This shaft carries drive from the gearbox to the front axle of a small 4×4 robot. It hangs between two couplings and has no bearings of its own.

The couplings face each other with their mouths 39.5 mm apart. Each has a 6.2 mm bore, 12 mm deep, and another shaft's end stands 13 mm from the mouth. Each also has a slot across it, 2.7 mm wide and 9 mm deep, through walls 13 mm across. The drive has to pass through these slots, and nothing may stand out beyond the 13 mm.

Peak torque is 7 N m, either way, at up to 4,300 rpm. The shaft needs at least 0.5 mm of float each way, so that the two units need not be set exactly. Wet grass and grit reach it. Quantity: 25 a year.

A plain 6 mm bar is enough, since the couplings locate it and bought cross pins drive it. It is sawn from ground bar, so its outside needs no turning.

Between the two fixed shaft ends there is 39.5 + 2 × 13 = 65.5 mm. I make the bar 61.5 mm long, 2 mm short at each end. The 2.5 mm pin holes lie 4 mm from the ends. Centred, each pin sits 7 mm inside its coupling, with 0.75 mm between it and the slot's floor; that is the float.

The holes are the weak sections. There the torsion modulus is about π × 6³/16 − 2.5 × 6²/6 = 27 mm³, so 7 N m gives roughly 255 MPa in shear. Mild steel would yield, and so could annealed 42CrMo4, at about 240 MPa; hence 42CrMo4 bought quenched and tempered, which holds to over 400 MPa. Both holes are drilled 2.4 mm in one jig, so the pins lie in line, and zinc plating follows. The holes are then reamed to 2.5 mm H7, since a solid pin would be loose in a hole that is only drilled.

The pins are solid hardened dowels, 2.5 × 12 mm, set with retaining compound, since the open slots don't hold them in. Slotted spring pins won't do: they measure 2.8 mm or more before they are driven in, and their free ends can jam in the 2.7 mm slots.

The model below is the shaft without its pins; its notes give the steel, the plating, the reaming and the dowels.

The part in build123d (millimetres):

```python
"""Front shaft, of 42CrMo4 bought quenched and tempered; zinc plated before its holes are reamed."""

from collections import namedtuple
from build123d import *

Y = Vector(0, 1, 0)
ON_BASE = (Align.CENTER, Align.CENTER, Align.MIN)
PITCH = {2: 0.4, 3: 0.5, 4: 0.7, 5: 0.8, 6: 1, 14: 1}
WHEELBASE = 345
NOSE_END = 44
BOX_SPLIT = -24
SHAFT_D = 6
OUT_SHAFT_HALF = 28
CUP_L = 24
SOCKET_DEEP = 11
CROSS_PIN_D = 2.5
CROSS_PIN_AT = 4
BEVEL_SHAFT_END, SHAFT_GAP = NOSE_END + SOCKET_DEEP, CUP_L - 2 * SOCKET_DEEP
FRONT_SHAFT_L = WHEELBASE / 2 - BEVEL_SHAFT_END + BOX_SPLIT - OUT_SHAFT_HALF - 2 * SHAFT_GAP
Bore = namedtuple("Bore", "at along d depth kind thread sink", defaults=("drill", 0, 0))


def reamed(at, along, d, depth):
    return Bore(Vector(at), along, d, depth, "ream")


def drill(holes):
    """Cuts holes in the piece that is being built."""
    for h in holes:
        r = h.d / 2
        rim = [(h.sink / 2, 0), (r, h.sink / 2 - r)] if h.sink else [(r, 0)]
        if 0 < h.thread < h.depth:
            core = r - (PITCH[h.d] / 2 if h.kind == "tap" else 0.05)
            end = [(r, h.thread), (core, h.thread), (core, h.depth), (0, h.depth + 0.6 * core)]
        else:
            end = [(r, h.depth), (0, h.depth)]
        mouth = Plane(h.at, z_dir=h.along)
        revolve(outline([(0, -1), (rim[0][0], -1), *rim, *end], Plane(h.at, x_dir=mouth.x_dir, z_dir=-mouth.y_dir)), Axis(h.at, h.along), mode=Mode.SUBTRACT)


def outline(points, plane=Plane.XY):
    """A closed sketch through points (u, v), or (u, v, r) where the corner is rounded."""
    with BuildSketch(plane) as sketch:
        with BuildLine():
            Polyline(*[p[:2] for p in points], close=True)
        make_face()
        for p in points:
            if len(p) > 2:
                fillet(sketch.vertices().sort_by_distance((p[0], p[1], 0))[0], p[2])
    return sketch.sketch


def centre_shaft_holes(length):
    # H7, for solid hardened dowels 2.5 x 12 set with retaining compound
    return [reamed((0, SHAFT_D / 2, z), -Y, CROSS_PIN_D, SHAFT_D) for z in (CROSS_PIN_AT, length - CROSS_PIN_AT)]


length = FRONT_SHAFT_L

with BuildPart() as shaft:
    Cylinder(SHAFT_D / 2, length, align=ON_BASE)
    drill(centre_shaft_holes(length))

result = shaft.part
```
